- Body of a detector's search coil, at least 400 mm wide across the lane; 20 a year.
- Datum: the coil's centre, x rearward.
- Two D-shaped windings, 8 wide and 6 high, one turned 180° to the other. Their straight sides overlap by 36 and cross at the ends. Each must shift up to 2 mm for balancing before potting.
- A flat lid closes the underside.
- Clamp bolt, M8: x 146. A fixed nose behind it has its tip at x 182, 17 wide, and widens at 42° to the axis to 28. It must stop the coil at 20° swing each way.
- Cable gland, M12 with 7 mm of thread: x -12, 23 left.
- Shaft bracket on top: two 4.8 pegs, 4 long, at x -20 and 35.
- No metal; light; sun, rain, wet grass.

Windings that must be shifted and then potted need open channels, so I rout them into the underside of a 20 mm ABS plate. They are 12 wide, giving each winding 2 mm either side, and 12 deep, so the two can cross one above the other. That leaves 8 mm of plate above for gland and pegs.

The outline is 460 across and about 410 long. A 20 mm rim leaves 4 mm walls beside the channel, and 3 mm above the step in its edges. A broad spine carries the overlapping sides, and one slanted spoke each side braces the rim. The rest is cut away for weight.

The rear notch has flanks at 62° to the axis. Swung by 20°, a flank lies flat on the nose's 42° side and stops there.

Above 9 mm the edges step back by 1 mm, and the top edges are rounded to 5 mm. Peg holes are 5.2 × 6 deep.

The part in CadQuery (millimetres):

```python
"""Coil shell."""

import math
import cadquery as cq

FRONT, REAR = ENDS = (-1, 1)
COIL_D = 460
COIL_SHELL_T = 20
COIL_EDGE_R = 5
COIL_SEAM_Z, COIL_STEP = 9, 1  # above the seam the shell's edges stand back
RIM_W, NOTCH_X, NOTCH_ANGLE, NOTCH_R, LOBE_R, WINDOW_R = 20, 166, 62, 50, 60, 7
SPINE = [(-240, 34), (-160, 34), (-43, 46), (-26, 110), (-170, 222), (-150, 246), (68, 48), (140, 34), (240, 34)]  # with its spoke
CHANNEL_W = 12
CHANNEL_DEPTH = 12
WINDING_OVERLAP = 18  # here the two Ds cancel; they are shifted to their null before potting, in front of an aluminium plate that stands in for the vehicle's front
CLAMP_X, CLAMP_HOLE, GLAND_AT, EAR_PEGS, PEG_HOLE, PEG_DEPTH = 146, 8.4, (-12, -23), (-20, 35), 5.2, 6


def offset(wires, amount):
    return [moved for wire in wires for moved in wire.offset2D(amount)]


def prism(wires, height):
    return cq.Workplane("XY").add(wires).toPending().extrude(height)


def coil_outline():
    reach = COIL_D / 2
    flare = reach * math.tan(math.radians(NOTCH_ANGLE))
    outline = cq.Sketch().circle(reach)
    for end in ENDS:
        tip = (end * NOTCH_X, 0)
        outline = outline.polygon(
            [tip, (end * (NOTCH_X + reach), -end * flare), (end * (NOTCH_X + reach), end * flare), tip], mode="s"
        )
    outline = outline.reset().vertices("not (>Y or <Y)").fillet(NOTCH_R)
    outline = outline.reset().vertices(">Y or <Y").fillet(LOBE_R)
    return outline.reset().wires().vals()


def coil_windows(outline):
    points = [(x, -y) for x, y in SPINE] + SPINE[::-1]
    spine = (
        cq.Sketch()
        .polygon(points + points[:1])
        .vertices(cq.selectors.BoxSelector((-NOTCH_X, -NOTCH_X, -1), (NOTCH_X, NOTCH_X, 1)))
        .fillet(12)
        .reset()
        .wires()
        .val()
    )
    windows = cq.Sketch().face(offset(outline, -RIM_W)[0]).face(spine, mode="s").reset().wires().vals()
    return offset(offset(windows, -WINDOW_R), WINDOW_R)


def winding_loop(outline):
    """The area inside one D: round the rim of its lobe, and along the far side of the spine."""
    return (
        cq.Sketch()
        .face(offset(outline, -RIM_W / 2)[0])
        .push([(0, COIL_D / 2 - WINDING_OVERLAP)])
        .rect(COIL_D, COIL_D, mode="i")
        .reset()
        .vertices("<Y")
        .fillet(14)
        .reset()
        .wires()
        .vals()
    )


outline = coil_outline()
windows = coil_windows(outline)
loop = winding_loop(outline)
channel = prism(offset(loop, CHANNEL_W / 2) + offset(loop, -CHANNEL_W / 2), CHANNEL_DEPTH)

shell = (
    prism(outline + windows, COIL_SEAM_Z)
    .union(prism(offset(outline, -COIL_STEP) + offset(windows, COIL_STEP), COIL_SHELL_T))
    .faces(">Z")
    .edges()
    .fillet(COIL_EDGE_R)
)
for turn in (0, 180):
    shell = shell.cut(channel.rotate((0, 0, 0), (0, 0, 1), turn))
shell = (
    shell.copyWorkplane(cq.Workplane("XY", origin=(0, 0, COIL_SHELL_T)))
    .pushPoints([(CLAMP_X, 0)])
    .hole(CLAMP_HOLE)
    .pushPoints([GLAND_AT])
    .hole(12, COIL_SHELL_T - CHANNEL_DEPTH)
    .pushPoints([(x, 0) for x in EAR_PEGS])
    .hole(PEG_HOLE, PEG_DEPTH)
)

result = shell
```
